To find a robot axis's zero, a technician pushes the 3 mm pin of a probe through a guide on one link and into a gauge hole on the next. This part is that guide. It sits in a reamed 5 mm H7 hole, which in the thinnest host is 3 mm deep and open behind. The flat seat round the hole is 11 mm across. At the tightest place two guides on neighbouring links face each other, with their seats 16 mm apart. The pin loads it only by hand, but the guide must never shift, and it stands in coolant mist. Each robot has eight, so 8,000 are made a year.

A small round bush needed 8,000 times a year suits turning from bar, and free-cutting steel keeps the chips short.

The pin is guided by length, so the bore runs through both head and shank: 7 + 3 = 10 mm, over three times the pin's diameter. The 7 mm head leaves 2 mm between two guides that face each other, and the 3 mm shank doesn't stick out behind the thinnest host.

The shank is 5.04 mm in diameter. In an H7 hole it keeps at least 0.028 mm of interference, so a press fit holds it without a screw. A short taper at its end starts it straight. The head is 10 mm across, which fits the 11 mm seat and gives a shoulder that squares the bush. Its top edge has a 1 mm chamfer. Paint protects the head's outside from the mist. The shank stays bare for its fit and the bore for the pin, so the bore is oiled.

A bore made at once to the pin's own 3.00 mm wouldn't take the pin, for the press fit squeezes the shank's 1 mm wall inward, in a steel host by about 0.02 mm or more. So the bore is drilled at 2.9 mm, and reamed right through to 3 mm F7 (3.006 to 3.016 mm) once the bush is in its host. That leaves the reamer about 0.1 mm to cut in the head, and a little more in the shank.

The part in CadQuery (millimetres):

```python
"""Zero mark."""

import cadquery as cq

GAUGE_D = 3
MARK_D, MARK_HEIGHT, MARK_PIN, MARK_PIN_LENGTH = 10, 7, 5, 3

MARK_BORE = GAUGE_D - 0.1  # reamed to 3 mm F7 once the bush is in its host, as the press fit squeezes it
MARK_GRIP = MARK_PIN / 2 + 0.02
MARK = [(MARK_BORE / 2, -MARK_PIN_LENGTH), (MARK_GRIP - 0.3, -MARK_PIN_LENGTH), (MARK_GRIP, 0.5 - MARK_PIN_LENGTH), (MARK_GRIP, 0), (MARK_D / 2, 0), (MARK_D / 2, MARK_HEIGHT - 1),
        (MARK_D / 2 - 1, MARK_HEIGHT), (MARK_BORE / 2, MARK_HEIGHT)]

result = cq.Workplane("XZ").polyline(MARK).close().revolve(360, (0, 0), (0, 1))
```
